The fixed foot of a floor-mounted robot arm, 1,500 a year, hosed down in use. Heights count from the pedestal's face, x forward from the upright main axis. The pedestal has three M16 threads on a 240 mm radius at 0°, 120° and 240°, with 25 mm locating holes round the last two. At height 150 the main reducer's fixed face sits on the axis, with a 100 mm spigot and twelve M12 threads on a 140 mm circle; a 65 mm cable tube passes through it. Oil leaves that face at x = 80 and must drain at the front. A connector box with a 304 × 172 mm flange closes on the rear at x = −285. At x = −165 a stop block 25 mm thick and 60 mm long slides 37 mm each way and takes 14.4 kN. A keeper on eight M6 screws holds the block down, and a rubber buffer 14 mm long lies at each end of its way. The cable tube's flange is screwed on from below by four M5 on an 84 mm circle, beside three M4 cable posts. Six M6 screws hold the connector box; inside it, the rear face carries a 130 × 80 mm circuit board, a battery pack and an M5 earth screw. The arm tips the base with 3,000 N m and twists it with 2,450 N m. Fitters must be able to add stops.

Three feet stand without rocking on a pedestal that isn't quite flat. Tipping puts 3,000 / 0.36 = 8.3 kN on the worst bolt, or 53 MPa in an M16.

The shape is a hollow drum with a deck, a rear opening and room for cables, so I sand-cast it in ductile iron round a core. The drum is about 425 mm across with walls of about 11 mm. The deck is 22 mm thick where the M12 screws pull up the reducer. Only the working faces are milled, with 3 mm of stock on the reducer's face and under the feet.

The stop block's race is milled into a thickened pad behind the reducer. Fourteen ribs on the deck carry M10 threads for extra stops. A rib under the deck holds the drilled oil way, which ends at a plug over the front foot. The underside takes a cover on eighteen M6 screws, 53 mm apart, so that its gasket is pressed all round.

The part in build123d (millimetres):

```python
"""Base."""

import math
from collections import namedtuple
from functools import cache
from build123d import *

DRAFT, STOCK, LEAD_IN = 1.5, 3, 0.8
PITCH = {3: 0.5, 4: 0.7, 5: 0.8, 6: 1, 8: 1.25, 10: 1.5, 12: 1.75, 16: 1.5, 20: 1.5, 25: 1.5, 32: 1.5}  # from M16 on they are fine: plugs and glands
CLEARANCE = {3: 3.4, 4: 4.5, 5: 5.5, 6: 6.6, 8: 9, 10: 11, 12: 13.5, 16: 18.5}
MIDDLE = [(0, 0)]


def polar(radius, angles, centre=(0, 0)):
    return [(centre[0] + radius * math.cos(math.radians(a)), centre[1] + radius * math.sin(math.radians(a))) for a in angles]


def bolt_circle(diameter, count, first=0, centre=(0, 0)):
    return polar(diameter / 2, [first + 360 * k / count for k in range(count)], centre)


def oblong(u0, u1, v0, v1, radius=0):
    return [(u0, v0, radius), (u1, v0, radius), (u1, v1, radius), (u0, v1, radius)]


def sign(side):
    return -1 if side[0] == "-" else 1


def point(side, level, spot=(0, 0)):
    """The point at that level on an axis; spot gives the other two coordinates in the order x, y, z."""
    xyz = list(spot[:2])
    xyz.insert("XYZ".index(side[-1]), level)
    return Vector(*xyz)


def seat(side, level=0, spot=(0, 0)):
    """A place whose z points to that side."""
    return Location(Plane(point(side, level, spot), x_dir=point(side, 0, (1, 0)), z_dir=point(side, sign(side))))


def across(axis, level):
    return {"X": Plane.YZ.offset(level), "Y": Plane.XZ.offset(-level), "Z": Plane.XY.offset(level)}[axis[-1]]


def outline(corners, plane=Plane.XY):
    """A face through corners (u, v) or (u, v, corner radius)."""
    with BuildSketch() as sketch:
        with BuildLine():
            Polyline(*[c[:2] for c in corners], close=True)
        make_face()
        for corner in corners:
            if corner[2:] and corner[2]:
                fillet(sketch.vertices().sort_by_distance((*corner[:2], 0))[0], corner[2])
    return plane * sketch.sketch.face()


def turned(profile, place=Location(), mode=Mode.ADD):
    """Revolves corners (diameter, height) or (diameter, height, radius) about the z of place."""
    with BuildPart() as part:
        revolve(outline([(c[0] / 2, *c[1:]) for c in profile], Plane.XZ), Axis.Z)
    add(place * part.part, mode=mode)


def prism(corners, axis, start, end, mode=Mode.ADD):
    extrude(outline(corners, across(axis, start)), abs(end - start), dir=point(axis, end - start).normalized(), mode=mode)


def drafted(corners, axis, start, end, edge=0, draft=DRAFT):
    """A solid that narrows from the parting at start to its end, whose edge is rounded."""
    face = outline(corners, across(axis, start))
    face = face if face.normal_at().dot(point(axis, end - start)) > 0 else -face
    with BuildPart() as part:
        extrude(face, abs(end - start), taper=draft)
        if edge:
            fillet(part.faces().sort_by(Axis((0, 0, 0), face.normal_at()))[-1].edges(), edge)
    return part.part


def boss(side, start, end, spots, diameter, edge=2, draft=2, mode=Mode.ADD):
    """Round cast bosses; diameter holds at their end."""
    height = abs(end - start)
    for spot in spots:
        turned([(0, 0), (diameter + 2 * height * math.tan(math.radians(draft)), 0), (diameter, height, edge), (0, height)], seat(side, start, spot), mode)


Cut = namedtuple("Cut", "kind side level spots d depth cored", defaults=[0])


def tap_drill_depth(cut):
    return cut.depth + 3 * PITCH[cut.d]


def zero_mark(side, level, spot):
    """A drilled dot. It lines up with its fellow across the joint when the axis stands at zero, which tells the motor's turn."""
    return Cut("drill", side, level + sign(side), [spot], 3, 2.5)


def machine(*cuts):
    tools = []
    for cut in cuts:
        if cut.kind == "rim":
            tools.append(Solid.extrude(outline(cut.spots, across(cut.side, cut.level)), point(cut.side, sign(cut.side) * cut.depth)))
            continue
        if cut.kind == "back":
            (u0, v), (u1, _) = cut.spots
            swept = outline(oblong(u0 - cut.d / 2, u1 + cut.d / 2, v - cut.d / 2, v + cut.d / 2, cut.d / 2 - 0.01), across(cut.side, cut.level))
            tools.append(Solid.extrude(swept, point(cut.side, -sign(cut.side) * cut.depth)))
            continue
        if cut.kind == "side":
            (u0, v), (u1, _) = cut.spots
            swept = outline([(u0, v - cut.d / 2), (u1 + cut.d / 2, v - cut.d / 2, cut.d / 2), (u1 + cut.d / 2, v + cut.d), (u0, v + cut.d)], across(cut.side, cut.level))
            tools.append(Solid.extrude(swept, point(cut.side, sign(cut.side) * cut.depth)))
            continue
        wall = [(cut.d, 0), (cut.d, cut.depth if cut.kind == "face" else -cut.depth)]
        if cut.kind == "tap":
            wall += [(cut.d - PITCH[cut.d], -cut.depth), (cut.d - PITCH[cut.d], -tap_drill_depth(cut))]
        elif cut.kind == "drill" and cut.cored:
            wall.append((cut.cored, -cut.depth - 0.3 * (cut.d - cut.cored)))
        elif cut.kind == "sink":
            wall[:1] = [(cut.cored, 0), (cut.d, (cut.d - cut.cored) / 2)]
        elif cut.kind in ("bore", "ream") and cut.d > 8:
            wall[:1] = [(cut.d + 2 * LEAD_IN, 0), (cut.d, -LEAD_IN)]
        hole = Solid.revolve(outline([(d / 2, z) for d, z in [(0, 0), *wall, (0, wall[-1][1])]], Plane.XZ), 360, Axis.Z)
        tools += [seat(cut.side, cut.level, spot) * hole for spot in cut.spots]
    add(tools, mode=Mode.SUBTRACT)


FACE_1 = 150
SPIGOT = {1: 100, 2: 60, 3: 50}  # each carrier's pilot, 4 long
OUTPUT_SCREWS = {1: (12, bolt_circle(140, 12, 15)),
                 2: (10, polar(78, [-90 + 16 * k for k in range(-6, 7)] + [74, 90, 106])),
                 3: (8, polar(45, [0, 19, 38, 57, 123, 142, 161, 180, 251, 270, 289]))}


def about(centre, spots):
    return [(centre[0] + u, centre[1] + v) for u, v in spots]


SOLE, FOOT, DECK, RIB_TOP, BASE_BACK = 8, 45, 128, 156, -285
FOOT_ANGLES = (0, 120, 240)
FEET = polar(240, FOOT_ANGLES)
RIB_ANGLES = [way * (18 + 22 * k) for way in (1, -1) for k in range(7)]
BOTTOM_SEAT, BOTTOM_SCREWS = 13, bolt_circle(306, 18, 10)  # 53 apart, so that the cover presses its gasket all round
TUBE_SCREWS = bolt_circle(84, 4, 45)
BOX_SCREWS = [(y, z) for y in (-140, 140) for z in (45, 100, 155)]
MEASURING_BOARD_AT = (44, 144)
MEASURING_BOARD_HOLES = [(x, y) for x in (-60, 60) for y in (-35, 35)]
BATTERY_AT, BATTERY_SCREWS = (-59, 133), [(0, -24), (0, 24)]  # pack and screws lie behind the box's window
EARTH = (-106, 128)
BASE_TIES = {"power": 160, "signal": 142, "tool": 128}  # the bearings from which the looms run to the cable tube
BASE_MOUNTS = polar(100, BASE_TIES.values())
BASE_MOUNT_SEAT = DECK + 2
OIL_WAY, OIL_WAY_LEVEL, BASE_PLUG, BASE_PLUG_SEAT = (80, 0), 135, (0, 132), 181  # the drain of axis 1, through the carrier and the deck
STOP_RACE, STOP_FLOOR, STOP_LAND, STOP_TRAVEL = -165, 141, 153, 37
STOP_THICK = 25
STOP_FOOT = 60
STOP_BUFFER = 14
RACE_END = STOP_FOOT / 2 + STOP_TRAVEL + STOP_BUFFER
RACE = oblong(STOP_RACE - STOP_THICK / 2 - 0.4, STOP_RACE + STOP_THICK / 2 + 0.4, -RACE_END, RACE_END, 7)
KEEPER_SCREWS = [(STOP_RACE + 20, y) for y in (-50, -20, 0, 20, 50)] + [(STOP_RACE - 19.5, y) for y in (-20, 0, 20)]
KEEPER_OUTLINE = [(-135, -58, 9), (-135, 58, 9), (-153, 81, 9), (-176, 81, 9), (-193.5, 27, 9), (-193.5, -27, 9), (-176, -81, 9), (-153, -81, 9)]
BASE_CUTS = [
    Cut("face", "+Z", FACE_1, MIDDLE, 214, 8, 56),
    Cut("bore", "+Z", FACE_1, MIDDLE, SPIGOT[1], 4.5, 56),
    Cut("bore", "+Z", FACE_1 - 4.5, MIDDLE, 65, 24, 56),
    Cut("drill", "+Z", FACE_1, OUTPUT_SCREWS[1][1], CLEARANCE[12], 30),
    Cut("face", "+Z", FOOT, FEET, 38, 4),
    Cut("drill", "+Z", FOOT, FEET, CLEARANCE[16], 40),
    Cut("face", "-Z", 0, FEET, 64, 4),
    Cut("bore", "-Z", 0, FEET[1:], 25, 12),
    Cut("pocket", "-Z", 0, FEET[:1], 25, 12),
    Cut("face", "-Z", BOTTOM_SEAT, MIDDLE, 326, 6, 270),
    Cut("tap", "-Z", BOTTOM_SEAT, BOTTOM_SCREWS, 6, 12),
    Cut("face", "-Z", DECK, MIDDLE, 176, 4, 56),
    Cut("tap", "-Z", DECK, TUBE_SCREWS, 5, 11.5),
    Cut("rim", "-X", BASE_BACK, oblong(-175, 175, -5, 215, 26), 50, 7, 120),
    Cut("tap", "-X", BASE_BACK, BOX_SCREWS, 6, 13),
    Cut("tap", "-X", BASE_BACK, about(MEASURING_BOARD_AT, MEASURING_BOARD_HOLES) + about(BATTERY_AT, BATTERY_SCREWS), 3, 6),
    Cut("tap", "-X", BASE_BACK, [EARTH], 5, 8.5),
    Cut("face", "-Z", BASE_MOUNT_SEAT, BASE_MOUNTS, 16, 2),
    Cut("tap", "-Z", BASE_MOUNT_SEAT, BASE_MOUNTS, 4, 8),
    Cut("drill", "+Z", FACE_1, [OIL_WAY], 8, FACE_1 - OIL_WAY_LEVEL),
    zero_mark("+Z", RIB_TOP, polar(150, RIB_ANGLES[3:4])[0]),
]
RACE_CUTS = [
    Cut("rim", "+Z", STOP_LAND, [(x + math.copysign(1, x - STOP_RACE), y + math.copysign(1, y), r + 1) for x, y, r in KEEPER_OUTLINE], 18, 52, 18),
    Cut("rim", "+Z", STOP_LAND, oblong(STOP_RACE - 15, STOP_RACE + 15, -66, 66, 10), 18, 4, 18),
    Cut("rim", "+Z", STOP_FLOOR, RACE, 14, STOP_LAND - STOP_FLOOR, 14),
    Cut("tap", "+Z", 204, [(x, y) for x in (-268, -228) for y in (-85, 85)], 6, 6),
]
BASE_JIG_HOLES = [Cut("tap", "+X", BASE_PLUG_SEAT + 5, [BASE_PLUG], 16, 16), Cut("drill", "+X", BASE_PLUG_SEAT - 15, [(0, OIL_WAY_LEVEL)], 8, BASE_PLUG_SEAT - 10 - OIL_WAY[0]),
                  Cut("tap", "+Z", STOP_LAND, KEEPER_SCREWS, 6, 14)]
RIB_HOLES = Cut("tap", "+Z", RIB_TOP + 1, polar(168, RIB_ANGLES), 10, 16)  # for extra stops
FOOT_HOLES = Cut("drill", "+Z", FOOT + 2, polar(266, [a + b for a in FOOT_ANGLES for b in (-7, 7)]), 6, 42)  # for locating pins


@cache
def base_blank():
    with BuildPart() as recess:
        prism([(182, -30, 12), (290, -62), (290, 62), (182, 30, 12)], "Z", FOOT, 210)
        draft(recess.faces().filter_by(Plane.XY, reverse=True), Plane.XY.offset(170), -4)
    with BuildPart() as foot:
        add(drafted([(150, -62), (274, -44, 12), (274, 44, 12), (150, 62)], "Z", SOLE, 140, draft=2))
        prism([(196, 141), (250, FOOT + 2), (300, FOOT + 2), (300, 141)], "Y", -70, 70, Mode.SUBTRACT)
    with BuildPart() as back:
        add(drafted([(BASE_BACK - 6, -166, 6), (-120, -166), (-120, 166), (BASE_BACK - 6, 166, 6)], "Z", SOLE, 203, draft=1.1))
        prism([(-200, 0), (200, 0), (200, 128), (128, 202, 12), (-128, 202, 12), (-200, 128)], "X", -300, -100, Mode.INTERSECT)
        turned([(0, 100), (380, 100), (404, 210), (0, 210)], mode=Mode.SUBTRACT)
    with BuildPart() as part:
        turned([(0, SOLE), (428, SOLE), (420, 124, 10), (384, 142, 10), (232, 150), (212, FACE_1 + STOCK), (0, FACE_1 + STOCK)])
        add(back.part)
        add([Rot(0, 0, a) * foot.part for a in FOOT_ANGLES])
        add([Rot(0, 0, a) * Pos(0, 0, 2) * recess.part for a in FOOT_ANGLES], mode=Mode.SUBTRACT)
        rib = drafted(oblong(110, 184, -11, 11, 5), "Z", 135, RIB_TOP, 2, draft=3)
        add([Rot(0, 0, a) * rib for a in RIB_ANGLES])
        add(drafted([(-200, -96, 12), (-156, -96, 12), (-135, -62, 12), (-135, 62, 12), (-156, 96, 12), (-200, 96, 12)], "Z", 135, RIB_TOP - 0.5, 2, draft=3))
        boss("-Z", SOLE, -STOCK, FEET, 58, 0, 5)
    return part.part


@cache
def base_core():
    with BuildPart() as part:
        turned([(0, -30), (276, -30), (282, SOLE), (282, 24), (404, 24, 10), (400, 112, 10), (360, DECK + 1, 10), (174, DECK + 1), (168, DECK - STOCK),
                (58, DECK - STOCK), (55, 185), (0, 185)])
        with BuildPart(mode=Mode.PRIVATE) as back:
            prism([(-152, 24, 12), (152, 24, 12), (150, 160, 12), (122, 190, 12), (-122, 190, 12), (-150, 160, 12)], "X", BASE_BACK + 22, -110)
            turned([(0, 116), (416, 116, 10), (430, 200), (0, 200)], mode=Mode.SUBTRACT)
        add(back.part)
        for angle in FOOT_ANGLES:
            add(Rot(0, 0, angle) * drafted([(164, -42, 14), (260, -74), (260, 74), (164, 42, 14)], "Z", 200, 20), mode=Mode.SUBTRACT)
        prism(oblong(-112, 112, 45, 180, 16), "X", BASE_BACK + 15, -230)
        prism(oblong(-112, 112, 45, 100, 16), "X", BASE_BACK - 20, -230)
        boss("+Z", 20, 33, BOTTOM_SCREWS, 19, mode=Mode.SUBTRACT)
        # a rib carries the oil way all along, from the pad under the carrier's screws to the plug
        prism([(OIL_WAY[0], DECK + 2), (OIL_WAY[0], DECK - STOCK), (90, DECK - STOCK), (100, 122), (150, 118), (170, 118), (170, DECK + 2)], "Y", -12, 12, Mode.SUBTRACT)
    return part.part


blank = base_blank()
cores = [base_core()]
cuts = [RIB_HOLES, FOOT_HOLES, *BASE_CUTS, *RACE_CUTS, *BASE_JIG_HOLES]

with BuildPart() as part:
    add(blank, clean=False)
    for core in cores:
        add(core, mode=Mode.SUBTRACT, clean=False)
    machine(*cuts)

result = part.part
```
